Under the nose of a robot's arm, a reducer turns a ball-spline nut, which turns the tool. Design the link between them. Datum: the quill axis and the reducer's output face, which looks down.

- Reducer: eight M3 threads on Ø65; a Ø40.9 bore to centre in; a face O-ring of 52 mm bore, 1 mm cord. Its inside holds grease.
- Sleeve: Ø20, turning inside the reducer. A 20 × 32 × 5 shaft seal must run on it, 4.5 to 9.5 mm above the face.
- Spline nut: Ø31 body, Ø51 flange with four M4 screws on Ø40. The flange bears 13 mm below the face.
- A target ring, 70 mm inside and 79 mm outside, rests around the reducer.
- If the elbow overruns, the other arm's flat side must be stopped 26.7 mm from the axis, first by a urethane band. That arm's top is 5 mm below the face, and a 0.5 mm protective film lies on it.

Peak torque is 16 N m. 1,200 a year.

Everything here is round and must run true, so I turn it from free-cutting steel, which also stands the elbow's blow. Pilot, seal seat and nut bore are cut in one chucking, so the nut runs true to the reducer.

The neck is Ø53.4. Its 26.7 mm radius makes it the elbow's last stop, and the urethane band is stretched over it. The collar above is Ø78, carries the target ring and takes the eight countersunk M3 screws. It is 3.5 mm thick, so its underside passes 1.5 mm above the other arm and 1 mm above the film.

At 16 N m those screws share 16/0.0325 ≈ 490 N, about 60 N each, which friction under the collar can hold.

A short pilot centres the part in the reducer. Above it a Ø39 boss reaches inside and holds the shaft seal in a Ø32 cup. The O-ring's groove is in the collar's upper face, so the ring lies in place while the joint is closed. The nut's four M4 threads go up into the neck.

The model, in OpenSCAD:

```openscad
/* Spline nut housing. Its neck carries the elbow's buffer, its collar the target ring; its pilot centres it in the flexspline and its boss holds the shaft seal.

z = 0 is the neck's lower face, where the nut's flange bears; the reducer's output face is at z = 13.
The heights named z below count from the robot's foot, where this origin lies at 242. */

$fn = 96;
eps = 0.01;

OUTER_LINK = 175;
ELBOW_STOP = 154;
FIT = 0.02;
RUN = 0.05;
LEAD_IN = 0.5;
M4_PITCH = 0.7;
M3_CLEAR = 3.4;
SINK_D = 6.8;

// the reducers' O-rings; each groove looks up as its joint is closed
FACE_SEAL_CORD = 1;
FACE_SEAL_WIDE = 1.4;
FACE_SEAL_DEEP = 0.8;

GEAR_4_LONG = 21.5;
GEAR_4_WAVE = 40.8;
GEAR_4_BRIM = 2;
GEAR_4_OUTER = 65;
GEAR_4_SCREWS = 8;
GEAR_4_START = 22.5;
GEAR_4_BRIM_SEAL = 52;

ROLL_RECESS = 1.5;
ARM_WIDE = 100;
PLATE_Z = 270;
NOSE_STEP = 5;

// DIN 3760, on the sleeve's hardened land
SHAFT_SEAL_D = 32;
SHAFT_SEAL_HIGH = 5;
SHAFT_SEAL_Z = 259.5;

GEAR_4_Z = PLATE_Z + NOSE_STEP + ROLL_RECESS;  // it hangs from its circular spline

HOUSING_Z = 242;
HOUSING_COLLAR = 78;
HOUSING_NECK_HIGH = 9.5;  // the collar ends 1.5 above the inner arm
HOUSING_BOSS = 39;
HOUSING_TAP = 8.5;
HOUSING_HIGH = GEAR_4_Z - GEAR_4_LONG - HOUSING_Z;
HOUSING_NECK = round(10 * (2 * OUTER_LINK * sin(ELBOW_STOP) - ARM_WIDE)) / 10;

SPLINE_NUT_D = 31;
SPLINE_NUT_RING = 40;
SPLINE_NUT_SCREWS = 4;

c = LEAD_IN;
bore = SPLINE_NUT_D / 2;
cup = SHAFT_SEAL_D / 2;
neck = HOUSING_NECK / 2;
collar = HOUSING_COLLAR / 2;
boss = HOUSING_BOSS / 2;
pilot = GEAR_4_WAVE / 2 + RUN - FIT / 2;
step = HOUSING_HIGH + GEAR_4_BRIM;
floor_z = SHAFT_SEAL_Z - HOUSING_Z;
top = floor_z + SHAFT_SEAL_HIGH;


module ring_of(d, count, start = 0) {
    for (k = [0 : count - 1])
        rotate(start + 360 * k / count)
            translate([d / 2, 0, 0])
                children();
}

// Holes rise from z = 0, into a face that looks down.
module hole(d, depth) {
    translate([0, 0, -eps])
        cylinder(d = d, h = depth + eps);
}

// A blind thread, its core drilled two pitches deeper.
module tapped(d, pitch, depth) {
    hole(d, depth);
    hole(d - pitch, depth + 2 * pitch);
}

module sunk_hole(depth) {
    sink = (SINK_D - M3_CLEAR) / 2;
    hole(M3_CLEAR, depth + eps);
    translate([0, 0, -eps])
        cylinder(r1 = SINK_D / 2 + eps, r2 = M3_CLEAR / 2, h = sink + eps);
}

// For a reducer's O-ring, below the height z.
module face_groove(bore, z) {
    middle = (bore + FACE_SEAL_CORD) / 2;
    rotate_extrude($fn = 240)
        translate([middle - FACE_SEAL_WIDE / 2, z - FACE_SEAL_DEEP])
            square([FACE_SEAL_WIDE, FACE_SEAL_DEEP + eps]);
}

// The turned piece's outline as [radius, z].
module body() {
    rotate_extrude($fn = 240)
        polygon([
            [bore + c, 0],
            [neck - c, 0],
            [neck, c],
            [neck, HOUSING_NECK_HIGH],
            [collar - c, HOUSING_NECK_HIGH],
            [collar, HOUSING_NECK_HIGH + c],
            [collar, HOUSING_HIGH],
            [pilot, HOUSING_HIGH],
            [pilot, step],
            [boss, step + 1],
            [boss, top - c],
            [boss - c, top],
            [cup + c, top],
            [cup, top - c],
            [cup, floor_z],
            [bore, floor_z],
            [bore, c]
        ]);
}

difference() {
    body();
    face_groove(GEAR_4_BRIM_SEAL, HOUSING_HIGH);
    translate([0, 0, HOUSING_NECK_HIGH])
        ring_of(GEAR_4_OUTER, GEAR_4_SCREWS, GEAR_4_START)
            sunk_hole(HOUSING_HIGH - HOUSING_NECK_HIGH);
    ring_of(SPLINE_NUT_RING, SPLINE_NUT_SCREWS)
        tapped(4, M4_PITCH, HOUSING_TAP);
}
```
